Forty a year: the front end of a sealed wheel drive, which carries the output shaft and keeps out 1.5 MPa of sea water.

Datum: the mounting face, on the shaft's axis; distances run inward.

- Mount: a block 30 mm high, centred on the axis, with a 26 mm bore and two M4 screws at ±19 mm, entering 7.5 mm. The can's screw heads must clear it.
- Shaft: 12 mm at the seals, 15 mm in two 6802 bearings (24 × 5 mm) at 12 to 17 and 25 to 30 mm.
- Seals: 12 × 22 × 7 mm outside and 12 × 19 × 5 mm inside, with grease between.
- Motor plate: lies at 30 mm, with 3 mm dowels at ±15.5 mm and a 4 mm wire hole 17.5 mm above the axis.
- Can: 45 mm bore, 58 mm outside, mouth at 16.2 mm, four M3 screws on a 26 mm radius.
- Power: an M10 × 1 socket with a 7 mm stem, pointing up. The motor must be wired before the can goes on.

Peak torque is 6.3 N m. The floor is 76 mm below the axis; keep 40 mm clear.

Seals, bearings and spigot must share one axis, so the head is turned from 6061 and anodised.

The flange is 58 mm across and 16 mm thick. That depth takes the M10 × 1 port from the side, entering through a flat at the top. A 4 mm hole leads its wires to the motor plate. The socket thus belongs to the head, and the motor is wired in the open.

A pilot 25.9 mm across and 3.5 mm high centres the head in its mount. The seal bore steps from 22 to 19 mm, so each seal has its own floor. Behind it a 24.02 mm bore takes both bearings from the inner end. This bore and the dowel holes are masked, since anodising would close them by 0.04 mm.

The spigot is 44.85 mm for the can's 45 mm bore, with room for anodising. Its O-ring lies at 21 mm, inside the screws, so they need no seals. Two dowels take the torque: 6.3 / 0.031 = 203 N each.

CAD program (build123d, mm):

```python
"""Drive head. Carries the motor's socket, so that the motor is wired in the open before the can goes on.

z = 0 is the mounting face. z points outward, so distances inward are negative, and y points down.
"""

import math
from typing import NamedTuple
from build123d import *

LEAD_IN = 0.5
SLIP = 0.05
PUSH = 0.02
END_PLAY = 0.2
SEAL_PLAY = 0.15  # of a spigot in its seal bore; hard anodising takes 0.08 of it
COARSE = {2.5: 0.45, 3: 0.5, 4: 0.7, 5: 0.8, 6: 1, 8: 1.25}
CLEAR = {2.5: 2.9, 3: 3.4, 4: 4.5, 5: 5.5, 6: 6.6}
GROOVE = {1.5: (1.2, 2), 2.5: (2, 3)}  # O-ring cord: depth from the bore and width, for 20% squeeze
BEARINGS = {"6802": (15, 24, 5, 17.9), "6900": (10, 22, 6, 13.8), "6901": (12, 24, 6, 15.8)}  # bore, outside, width, inner ring
GLAND_D = 10
GLAND_PITCH = 1
GLAND_L = 7
AXLE_D = 12
PIN_D = 3
DRIVE_D = 58
HEAD_FLANGE, HEAD_L, HEAD_PILOT_D, HEAD_PILOT_H, HEAD_WEB, HEAD_RING, HEAD_FLAT = 16, 30, 26, 3.5, 12, -21, 27.5
DRIVE_SEALS = {"Lip seal 12": ((12, 22, 7), -3.5), "Inner lip seal 12": ((12, 19, 5), -9.5)}  # size and floor; grease between the two
DRIVE_SCREW_R = 26
MOUNT_SCREW_X = 19
DOWEL_R = 15.5
DOWEL_L = 8
DRIVE_WIRE_R = 17.5
DRIVE_WIRE_D = 4
DRIVE_SCREWS = MOTOR_SCREWS = (45, 135, 225, 315)
SEAL_BORE = 45
Y = Vector(0, 1, 0)
Z = Vector(0, 0, 1)


class Drilled(NamedTuple):
    """A drilled hole. kind: plain, tap or ream. A blind one has its full size to depth, and the drill goes on beyond."""

    at: tuple
    along: Vector
    d: float
    depth: float
    kind: str = "plain"
    blind: bool = False
    sink: float = 0
    fine: float = 0

    @property
    def pitch(self):
        return self.fine or COARSE[self.d]

    @property
    def drill_d(self):
        if self.kind == "tap":
            step = 0.25 if self.d > 13 else 0.05
            return round(round((self.d - self.pitch) / step) * step, 2)
        return self.d - (0.25 if self.d > 13 else 0.2) if self.kind == "ream" else self.d

    @property
    def drill_depth(self):
        return self.depth + (2 * self.pitch if self.kind == "tap" else 1 if self.kind == "ream" else 0)


def drill(holes):
    """Cuts the holes from the part being built."""
    cutters = []
    for hole in holes:
        mouth = Plane(hole.at, z_dir=hole.along)
        cutters.append(Solid.make_cylinder(hole.d / 2, hole.depth, mouth))
        if hole.sink:
            cutters.append(Solid.make_cone(hole.sink / 2, hole.d / 2, (hole.sink - hole.d) / 2, mouth))
        if hole.blind:
            cutters.append(Solid.make_cylinder(hole.drill_d / 2, hole.drill_depth, mouth))
            cutters.append(Solid.make_cone(hole.drill_d / 2, 0, 0.3 * hole.drill_d, mouth.offset(hole.drill_depth)))
    add(cutters, mode=Mode.SUBTRACT)


def outline(*corners):
    """A closed sketch through (u, v) corners. A third number rounds that corner, or chamfers it if it is negative."""
    with BuildSketch() as sketch:
        with BuildLine():
            Polyline(*[c[:2] for c in corners], close=True)
        make_face()
        for u, v, size in (c for c in corners if len(c) > 2):
            corner = sketch.vertices().sort_by_distance((u, v, 0))[0]
            fillet(corner, size) if size > 0 else chamfer(corner, -size)
    return sketch.sketch


def section(*rows):
    """Half the section of a turned piece, through (diameter, z) rows, for revolving about z."""
    return Plane.XZ * outline(*[(d / 2, *rest) for d, *rest in rows])


def ring_groove(bore, z, cord, play=SEAL_PLAY):
    """Rows of an O-ring groove in a spigot that enters that bore, with z rising."""
    depth, width = GROOVE[cord]
    return [(bore - play, z - width / 2), (bore - 2 * depth, z - width / 2), (bore - 2 * depth, z + width / 2), (bore - play, z + width / 2)]


def seal_seats(seals, mouth):
    """Rows of the stepped bore for a pair of lip seals, from its mouth down."""
    rows = []
    for (_, d, _), floor in seals.values():
        rows += [(d, mouth, -LEAD_IN), (d, floor)]
        mouth = floor
    return rows


def block(x0, x1, y0, y1, z0, z1, mode=Mode.ADD):
    with Locations(((x0 + x1) / 2, (y0 + y1) / 2, (z0 + z1) / 2)):
        Box(abs(x1 - x0), abs(y1 - y0), abs(z1 - z0), mode=mode)


def polar(r, angle, z=0):
    return (r * math.cos(math.radians(angle)), r * math.sin(math.radians(angle)), z)


DRIVE_PORT = Drilled((0, -HEAD_FLAT, -HEAD_FLANGE / 2), Y, GLAND_D, GLAND_L + 1.5, "tap", blind=True, fine=GLAND_PITCH)
DRIVE_HEAD_HOLES = (
    [Drilled(polar(DRIVE_SCREW_R, a), -Z, CLEAR[3], HEAD_FLANGE) for a in DRIVE_SCREWS]
    + [Drilled((s * MOUNT_SCREW_X, 0, 0), -Z, 4, 9, "tap", blind=True) for s in (1, -1)]
    + [Drilled((s * DOWEL_R, 0, -HEAD_L), Z, PIN_D, DOWEL_L / 2, "ream", blind=True) for s in (1, -1)]
    + [Drilled((0, -DRIVE_WIRE_R, -HEAD_L), Z, DRIVE_WIRE_D, HEAD_L - HEAD_FLANGE / 2, blind=True), DRIVE_PORT]
)

seat, spigot, pilot, way = BEARINGS["6802"][1] + PUSH, SEAL_BORE - SEAL_PLAY, HEAD_PILOT_D - 2 * SLIP, AXLE_D + 2
outside = [(spigot, -HEAD_L, -LEAD_IN), *ring_groove(SEAL_BORE, HEAD_RING, 1.5), (spigot, -HEAD_FLANGE), (DRIVE_D, -HEAD_FLANGE), (DRIVE_D, 0, -0.3), (pilot, 0), (pilot, HEAD_PILOT_H, -LEAD_IN)]
seals = seal_seats(DRIVE_SEALS, HEAD_PILOT_H)
inside = [(way, seals[-1][1]), (way, 1 - HEAD_WEB), (seat - 3, 1 - HEAD_WEB), (seat - 3, END_PLAY - HEAD_WEB), (seat, END_PLAY - HEAD_WEB), (seat, -HEAD_L, -LEAD_IN)]
with BuildPart() as part:
    revolve(section(*outside, *seals, *inside), Axis.Z)
    block(-DRIVE_D, DRIVE_D, -DRIVE_D, -HEAD_FLAT, -HEAD_FLANGE, 0, Mode.SUBTRACT)
    drill(DRIVE_HEAD_HOLES)

result = part.part
```
